When a robot's elbow runs past either end of its range, a lug on the upper arm meets one of two rigid stops on the elbow casting, and a soft buffer on the lug has to take the blow from both sides. The lug is 28 mm long in the radial direction, centred 122 mm from the joint's axis, 20 mm wide and 26 mm high, with two M4 threads in its end face 14 mm apart along its length for shoulder screws with a shoulder of 5 x 6 mm and a head of 9 x 4 mm. The stops press flat on its flanks from 4 to 30 mm above its foot and, at the smaller stop, only out to 128 mm radius, the drive's peak is 987 N m, the elbow turns at up to 134 degrees a second with a 10 kg payload as far as 1.23 m from its axis, the elbow's drum turns past at 105 mm radius, and 400 buffers are needed a year.

Both flanks of one lug are struck, so I make the buffer a saddle: a leg on each side and a bridge over the end. One piece then serves both ends of the range, and the screws sit in the middle of the bridge, clear of both stops.

At the smaller stop the drive pushes with 987 / 0.118 = 8.4 kN on 20 x 22 mm of a flank, as the lug ends 4 mm short of the stop's upper edge. That is 19 MPa, which is high for TPU but comes only when the joint overruns its range. A blow at full speed is harder. The payload alone then brings 0.5 x 10 x 1.23² x 2.34² = 41 J, and a leg whose force climbs evenly to 8.4 kN takes 42 J only if it is crushed by its whole 10 mm. The forearm's own mass comes on top, and a drive that still pushes adds 8.4 J for each millimetre of crush, so the force goes above 8.4 kN, and the saddle is not yet shown to hold. Before the 400 are ordered, one must be tried on an arm whose elbow runs onto each stop at full speed, with the payload on and the drive still pushing. If the saddle splits, or the lug or a stop yields, the legs must be thicker and the struck faces of the stops cut back by as much, as the smaller stop has less than 2 mm behind it before the seat of the elbow's rear cover; then the arm must be run onto them again. I mill the saddle from a sawn block.

- It is 28 x 40 mm and 35 mm high, with 10 mm legs and a 10 mm bridge.
- Its 28 mm length matches the lug, so it begins at 108 mm radius, 3 mm clear of the drum.
- The screw holes are 5.1 mm, with 10 mm sinks for the heads. They leave 6.3 mm of TPU under a 6 mm shoulder, so the screws tighten on metal and squeeze the pad by only 0.3 mm.

The model, in CadQuery:

```python
"""Elbow pad. A saddle: one leg for each end of the range of J3, the elbow joint, and the screws where neither stop strikes.

The origin is the middle of the saddle's open end, 122 mm from the joint's axis and 1 mm above the lug's foot; x points away from the axis, and z toward the bridge.
"""

import cadquery as cq

PAD_SEAT = 6
PAD_SQUEEZE = 0.3
PAD_HOLE = 5.1
PAD_SINK_D = 10
BUMPER_W, BUMPER_H, BUMPER_L, BUMPER_WALL = 40, 28, 35, 10  # the buffer of J3 is a saddle on a lug of the arm
BUMPER_SCREW_GAP = 14

pad = (
    cq.Workplane("XY")
    .rect(BUMPER_H, BUMPER_W)
    .extrude(BUMPER_L)
    .cut(cq.Workplane("XY").rect(BUMPER_H, BUMPER_W - 2 * BUMPER_WALL).extrude(BUMPER_L - BUMPER_WALL))
)

# Shoulder screws: their shoulders seat on the metal, and their heads only keep the pad.
pad = (
    pad.faces(">Z")
    .workplane(origin=(0, 0, BUMPER_L))
    .rarray(BUMPER_SCREW_GAP, 1, 2, 1)
    .cboreHole(PAD_HOLE, PAD_SINK_D, BUMPER_WALL - PAD_SEAT - PAD_SQUEEZE)
)

result = pad
```
